Fourteen joints in a robot's rack-lifting linkage turn on one of these each, so 14,000 are needed a year. On one side is a 20 mm thick arm of steel or cast aluminium with a 20 mm bore, in which it must stay put; on the other a 15 mm bar swings on a dry lined flanged bush of 20 mm bore, whose 1.5 mm flange faces the arm; the bar must not slip off by itself, but has to come off for service. The worst joint carries 7 kN along the bar while it swings back and forth in dust without grease, and behind the tightest arm there is a pocket only 27 mm across and 5 mm deep.

The bar hangs on one side of its arm, so the pin works as a cantilever. From the arm's face to the middle of the bar is 9.2 mm, which gives 7,000 x 9.2 / 785 = 82 MPa at 20 mm diameter: easy for the steel. The dry bush sets the surface, so I use 16MnCr5, turned, case-hardened and ground.

The first 20 mm are ground to 20.03 for a press fit; the rest is 19.96 and runs in the bush. A 26 x 3.5 head stops the pin at the back of the arm and fits the pocket. Outside the bar a 1 mm shim ring and a circlip keep it on; the groove starts 37.8 below the head and is 0.1 wider than the circlip, which leaves 0.4 of end play. A 2.5 mm tail backs the groove up, and chamfers lead both diameters in.

The part in build123d (millimetres):

```python
"""Link pin."""

import math
from build123d import *

ROCKER_T = 20
LINK_T = 15
PIN_D, PIN_HEAD, PIN_PRESS, PIN_TAIL, SHIM = 20, (26, 3.5), 0.03, 2.5, (28, 1)  # DIN 988 shim ring
CIRCLIP = {20: (19, 1.2, 4, 2.6, 3.6), 25: (23.9, 1.2, 4.4, 3, 4.2), 35: (33, 1.5, 5.6, 3.9, 5)}  # DIN 471: groove, thickness, lug, width, gap
CLIP_PLAY = 0.1  # a groove is so much wider than its circlip
BUSH_WALL = 1.5
RUN = 0.04
END_PLAY = 0.15
LEAD = 0.5
LINK_JOURNAL = BUSH_WALL + LINK_T + 2 * END_PLAY
PIN_GROOVE = LINK_JOURNAL + SHIM[1]
LINK_PIN = (PIN_D, PIN_HEAD, ROCKER_T + PIN_GROOVE, ROCKER_T)


def figure(points, plane=Plane.XY, radius=0, inset=0):
    """A polygon with round corners, drawn smaller by inset."""
    turn = math.copysign(1, sum(a[0] * b[1] - a[1] * b[0] for a, b in zip(points, points[1:] + points[:1])))
    corners = []
    for before, at, after in zip(points[-1:] + points, points, points[1:] + points[:1]):
        u, v = (Vector(at) - Vector(before)).normalized(), (Vector(after) - Vector(at)).normalized()
        corners.append((Vector(at) + Vector(-u.Y - v.Y, u.X + v.X) * (turn * inset / (1 + u.dot(v))), turn * u.cross(v).Z))
    with BuildSketch(plane) as sketch:
        Polygon(*[(p.X, p.Y) for p, _ in corners[:: int(turn)]], align=None)
        for p, bend in corners if radius else []:
            fillet(sketch.vertices().sort_by_distance(p)[0], radius - math.copysign(inset, bend))
    return sketch.sketch


def section(points):
    """Half a section through a turned piece: radius and height."""
    return figure(points, Plane.XZ)


def pin_profile(d, head, grip, seat=0, stock=0):
    """From the head, whose underside is z = 0, down to the tip. grip reaches to the circlip, and the first seat of it is pressed in. stock is left for grinding."""
    (groove, clip, *_), run, tight, rim = CIRCLIP[d], (d - RUN) / 2 + stock, (d + PIN_PRESS) / 2 + stock, head[0] / 2
    far = -grip - clip - CLIP_PLAY
    shank = [(tight, 0), (tight, LEAD - seat), (run, -seat)] if seat else [(run, 0)]
    return [(0, head[1]), (rim - LEAD, head[1]), (rim, head[1] - LEAD), (rim, 0), *shank, (run, -grip), (groove / 2, -grip), (groove / 2, far), (run, far),
            (run, far - PIN_TAIL + LEAD), (run - LEAD - stock / 2, far - PIN_TAIL), (0, far - PIN_TAIL)]


with BuildPart() as body:
    revolve(section(pin_profile(*LINK_PIN)), Axis.Z)

result = body.part
```
